On the outer end of a loader's track roller a rubber lip seal lies open to slurry and stones. Design what covers it and also holds the roller's bearing stack endways. The roller turns; its outer face has a recess 52 mm in diameter and 9 mm deep, with the seal, 47 mm across, in the floor. From the recess floor, a standing ring of 20 mm bore and 25 mm outside diameter sticks out 5 mm, and the fixed axle inside it ends 0.5 mm lower, with an M10 thread. Nothing should stand proud of the roller except a bolt head. Count on 40 pieces a year.

The cover has to stand still while the recess turns round it. A plain disc of 50 mm does that: it leaves a 1 mm gap all round, narrow enough to stop stones from reaching the seal.

It rests on the standing ring, 5 mm above the recess floor. At 4 mm thick its outer face is then flush with the roller's. Because the axle ends 0.5 mm below the ring, the bolt presses the disc on the ring and so clamps the bearings behind it.

With one 11 mm hole and no other feature, it is laser-cut from 4 mm S235. Tumbling takes off the burr, which round the hole could otherwise keep the bolt head from seating flat, and paint protects the disc.

The part in CadQuery (millimetres):

```python
"""Mud shield. z = 0 on the standing ring, 5 mm above the recess floor; z points outward."""

import cadquery as cq

CLEAR = {3: 3.4, 4: 4.5, 5: 5.5, 6: 6.6, 8: 9, 10: 11}  # clearance holes
END_WASHER_T = 4

outside = 50
bore = CLEAR[10]
t = END_WASHER_T

result = cq.Workplane("XY").circle(outside / 2).circle(bore / 2).extrude(t)
```
